- Closes the rear of a crane's frame and holds the front end of the pin on which the rear axle rocks.
- Datum: centreline, on top of the floor plate, at the rear end of the frame rails.
- Rails: inner faces at 435 either side, tops 640 up. The floor plate ends at the datum.
- Axle pin: 69.9 across, lies fore and aft, 340 up on the centreline. A second plate holds its other end, 330 behind. The axle's end shims run against this part's rear face, which must lie at the datum.
- Two 40 thick rails that carry the tail ballast are welded to the rear face, their middles 370 either side, up to 370 high.
- A battery crate stands 44.5 ahead of the datum.
- Load: 41 kN upward from the pin; about 12 kN m from the ballast.
- Quantity: 20 a year.

The battery leaves 44.5 mm, and I use 40 of it. One thick plate then does three jobs without stiffeners: it closes the frame, supports the pin over a useful length, and takes the ballast rails on its rear face.

It is a rectangle of S355, 870 by 640, cut to fill the space between the rails from the floor to their tops, and welded there. Only 4.5 is left before the crate, so a fillet of 8 along the front foot would stand 3.5 into it. The rear lower edge therefore has a bevel of 12 at 45 degrees. There the plate is welded to the floor from behind, and the seam is ground flush before the ballast rails go on; the front foot gets no weld. The ballast rails stand only 45 mm from the frame rails, so their bending crosses a short strip of plate.

The pin's hole is 70. At 41 kN it bears with 41,000 / (70 × 40) = 15 MPa, so no boss is needed. What matters is its line. Welding pulls the plates about, and a reamer would only follow the hole that it finds. So the hole is first cut at 64, and bored to the 70 drawn here after welding, in one line with the one in the rear plate.

The model, in build123d:

```python
"""Bulkhead, drawn flat: x is across the vehicle and y is the height above the ground, so the brief's datum is at y = 220.
The rear face is at z = 0, and the thickness grows forward."""

from build123d import *

rail_in = 435
belly_z = 160
belly_t = 60
floor_z = belly_z + belly_t
bulkhead_t = 40
foot_bevel = 12  # for the weld to the floor, from behind: the crate leaves no room for a fillet in front
deck_z = 860
axle_pin = 70
axle_pin_z = 560
HIGH = (Align.CENTER, Align.CENTER, Align.MAX)


def outline(*corners):
    """A face through corners (x, y), or (x, y, radius) where one is rounded."""
    area = sum(a[0] * b[1] - b[0] * a[1] for a, b in zip(corners, corners[1:] + corners[:1]))
    face = Face(Wire.make_polygon([c[:2] for c in (corners if area > 0 else corners[::-1])]))
    for x, y, radius in (c for c in corners if len(c) == 3 and c[2]):
        face = face.fillet_2d(radius, [face.vertices().sort_by_distance((x, y, 0))[0]])
    return face


def span(x0, x1, y0, y1, radius=0):
    return outline((x0, y0, radius), (x1, y0, radius), (x1, y1, radius), (x0, y1, radius))


def holes(diameter, places, depth=None):
    with Locations(*places):
        Hole(diameter / 2) if depth is None else Cylinder(diameter / 2, depth, align=HIGH, mode=Mode.SUBTRACT)


with BuildPart() as wall:
    extrude(span(-rail_in, rail_in, floor_z, deck_z), bulkhead_t)
    holes(axle_pin, [(0, axle_pin_z)])
    chamfer(wall.edges().group_by(Axis.Y)[0].sort_by(Axis.Z)[:1], foot_bevel)  # the rear lower edge

result = wall.part
```
